Between a small motor and a slow sweeping brush sits one intermediate gear. Heights are from the floor.

1. It turns on a fixed 2 mm steel pin, between a boss at 16.5 mm and another at 24.7 mm.
2. Input: a brass pinion, module 0.5, 10 teeth, profile shift +0.35, 15 mm away, at heights 21.2 to 25.2 mm.
3. Output: a nylon gear, module 0.5, 54 teeth, shift -0.35, 16 mm away, at heights 17 to 21 mm.
4. Pressure angle 20 degrees.
5. Motor: 4,100 rpm; 1.6 mN m running, 6 mN m stalled.
6. It must run for the life of a household appliance without re-greasing.
7. 200,000 a year, two per robot.

The centre distances fix the teeth: 50 at the input and 10 at the output, with shifts opposite to their partners'. The +0.35 shift also thickens the roots of the ten-tooth pinion.

At a stall the gear carries 6 x 5 = 30 mN m before losses, so the small teeth push with 12 N. Over the 4 mm of shared width that is about 20 MPa, which acetal bears. It also slides well on the steel pin and against nylon. Wheel and pinion are moulded as one piece, so no joint has to carry the torque.

The wheel is 3 mm wide and the whole gear 8 mm long, which leaves 0.2 mm of end play between the bosses. The 2.12 mm bore runs freely. A web of 1.8 mm joins rim and hub, so that thick plastic does not sink and pull the teeth out of round. The gate sits on that sunk web, where its stub cannot touch the thrust face.

The model, in CadQuery:

```python
"""Brush idler, drawn upside down: z = 0 is the wheel's free face, 24.6 mm above the floor in the robot, and +z points down to the floor."""

import math
import cadquery as cq

STAGES = [(0.5, 10, 50), (0.6, 12, 42), (0.8, 12, 40)]  # module, pinion, wheel
SHIFT, BACKLASH = 0.35, 0.08
GEAR_WEB = 1.8
GEAR_HUB_R = 2.6
PIN_D = 2
BRUSH_STAGES = [STAGES[0], (0.5, 10, 54)]


def teeth(module, count, shift, z0, z1):
    """An involute spur gear, 20 degrees. A pinion has a tooth on +x, a wheel (shift < 0) a gap on -x."""
    pitch, pressure = module * count / 2, math.radians(20)
    base, tip, root = pitch * math.cos(pressure), pitch + module * (1 + shift), pitch - module * (1.25 - shift)
    involute = lambda r: math.tan(math.acos(base / r)) - math.acos(base / r)
    half = lambda r: (module * (math.pi / 2 + 2 * shift * math.tan(pressure)) - BACKLASH / 2) / (2 * pitch) + involute(pitch) - involute(max(r, base))
    on = lambda r, a: (r * math.cos(a), r * math.sin(a))
    flank = (base + tip) / 2
    step = math.tau / count
    gear = cq.Workplane("XY", origin=(0, 0, z0))
    for k in range(count):
        middle = (k + (0.5 if shift < 0 else 0)) * step
        start = on(root, middle - half(root))
        gear = gear.lineTo(*start) if k else gear.moveTo(*start)
        gear = (
            gear.lineTo(*on(base, middle - half(base)))
            .threePointArc(on(flank, middle - half(flank)), on(tip, middle - half(tip)))
            .lineTo(*on(tip, middle + half(tip)))
            .threePointArc(on(flank, middle + half(flank)), on(base, middle + half(base)))
            .lineTo(*on(root, middle + half(root)))
        )
    return gear.close().extrude(z1 - z0)


def gear_wheel(stage, z0, z1, hub_r):
    """A wheel with a rim, a hub and a web between them."""
    module, _, count = stage
    inside = module * (count / 2 - 1.25 - SHIFT) - 1.4
    recess = (
        cq.Workplane("XZ")
        .polyline([(hub_r, z0), (inside, z0), (inside - 0.2, z1 - GEAR_WEB), (hub_r + 0.2, z1 - GEAR_WEB)])
        .close()
        .revolve(360, (0, 0, 0), (0, 1, 0))
    )
    return teeth(module, count, -SHIFT, z0, z1).cut(recess)


def compound_gear(wheel_stage, pinion_stage, face, length):
    bore = cq.Workplane("XY").circle((PIN_D + 0.12) / 2).extrude(length)
    return (
        gear_wheel(wheel_stage, 0, face, GEAR_HUB_R)
        .union(teeth(*pinion_stage[:2], SHIFT, face, length))
        .cut(bore)
    )


BRUSH_LEVELS = [(17, 21), (21.6, 24.6)]  # the brush gear, and the idler's wheel

result = compound_gear(*BRUSH_STAGES, BRUSH_LEVELS[1][1] - BRUSH_LEVELS[1][0], BRUSH_LEVELS[1][1] - BRUSH_LEVELS[0][0] + 0.4)
```
